- Passes the clamping force of a hand knob to a tailstock's sliding quill, so the quill stays where it is set.
- It sits loose in an M8 tapped hole, core 6.8 mm, that runs 15.5 mm from the body's side into the quill's bore.
- Quill: hardened and ground, 24.96 mm across. It must not be marked, or it will jam in its bore.
- At full advance a groove in the quill begins 3.7 mm from the hole's centreline.
- Knob: M8 stud, 16 mm long, with a wider hub behind it that must not touch the body, even after wear.
- Force: about 1,560 N at 2.5 N·m on the knob.
- Oil and fine dust are present. 3,000 a year.

What wears here should be the cheap piece, so the pad is brass, softer than the hardened quill. It beds itself to the curve instead of denting it. It is parted off from C360 bar.

At 6.6 mm across it drops through the 6.8 mm core of the thread. Its edge stays 0.4 mm short of the groove at full advance, so it never presses on that edge.

The length is 3.5 mm. Without a pad the knob's hub would stop only 0.5 mm from the body; with it the gap is 4 mm, which leaves room for wear, and 12 mm of stud is still in the thread.

The quill end has a 0.5 mm chamfer, leaving a face 5.6 across. Once bedded in, it carries 1,560 N at about 63 N/mm².

The part in build123d (millimetres):

```python
"""Lock pad."""

from build123d import *

EDGE = 0.5
PAD_D, PAD_L = 6.6, 3.5
UP = (Align.CENTER, Align.CENTER, Align.MIN)

with BuildPart() as pad:
    Cylinder(PAD_D / 2, PAD_L, align=UP)
    chamfer(pad.edges().filter_by(GeomType.CIRCLE).sort_by(Axis.Z)[0], EDGE)

result = pad.part
```
